A service door of about 10 kg closes one side of a machine cover. Its upper and front edges need fixing points on the cover's sheet, which is only 1.5 mm thick.

- The cover sheet's inner face and the door's inner face meet at a right angle; that corner is the datum.
- An M5 screw comes through the door 18 from the sheet's inner face. The door hangs on these screws by keyholes while it is being fitted.
- The screw is loosened at every service, and nobody can reach behind it.
- The fixing point may stand out at most 1 mm past the door's inner face.
- Five on each cover: four under the top, one behind the nose. 300 a year.

An angle does this: one leg lies on the cover sheet, the other stands flat behind the door. I bend it from 3 mm S235, 40 wide, with a foot of 28 and a leg of 30. The foot gives the weld enough length on thin sheet, and the leg leaves 8.5 mm of steel below the hole.

Three millimetres holds fewer than four turns of M5, too few for a screw that is worked at every service, so the hole is 7 mm for a rivet nut. That is also set from the front, where there is access. The inner bend radius equals the thickness, which the steel takes without cracking. One shape fits all five places, because the nose sheet meets the door at the same right angle as the top does. Laser cutting and a single bend suit 300 a year without any tool of its own.

The model, in build123d:

```python
"""Cover lug."""

import math
from collections import namedtuple
from functools import cache
from build123d import *

LEFT = (-1, 0, 0)
RIVET_NUT = {5: (7, 10, 6), 6: (9, 12, 7)}  # hole, length as set, length of thread
LUG_W = 40
LUG_FOOT = 28
LUG_H = 30
LUG_T = 3
COVER_LUG_SCREW = 18


def facing(point, way):
    return Plane(point, z_dir=way).location


def rounds(points, way, d, length, mode=Mode.ADD):
    with Locations(*[facing(p, way) for p in points]):
        Cylinder(d / 2, length, align=(Align.CENTER, Align.CENTER, Align.MIN), mode=mode)


def holes(points, way, d, depth):
    rounds(points, way, d, depth, Mode.SUBTRACT)


Fold = namedtuple("Fold", "path t radius plane width")


def folded(fold):
    """Sheet bent along a path of its middle plane, with the given inner radius."""
    path, half = [Vector(p) for p in fold.path], fold.t / 2
    ways = [(b - a).normalized() for a, b in zip(path, path[1:])]
    normals = [Vector(-w.Y, w.X) for w in ways]
    mitres = [normals[0], *((a + b) / (1 + a.dot(b)) for a, b in zip(normals, normals[1:])), normals[-1]]
    with BuildSketch(fold.plane) as section:
        Polygon(*[p + m * half for p, m in zip(path, mitres)], *[p - m * half for p, m in zip(path, mitres)][::-1], align=None)
        for p, m, a, b in zip(path[1:], mitres[1:], ways, ways[1:]):
            inward = m * math.copysign(half, a.cross(b).Z)
            for corner, radius in ((p + inward, fold.radius), (p - inward, fold.radius + fold.t)):
                fillet(section.vertices().sort_by_distance(corner)[0], radius)
    extrude(section.sketch, fold.width, dir=fold.plane.z_dir)


COVER_LUG = Fold([(-LUG_FOOT, -LUG_T / 2), (-LUG_T / 2, -LUG_T / 2), (-LUG_T / 2, -LUG_H)], LUG_T, LUG_T, Plane.XZ.offset(-LUG_W / 2), LUG_W)


@cache
def make_cover_lug():
    with BuildPart() as lug:
        folded(COVER_LUG)
        holes([(0, 0, -COVER_LUG_SCREW)], LEFT, RIVET_NUT[5][0], LUG_T)
    return lug.part


result = make_cover_lug()
```
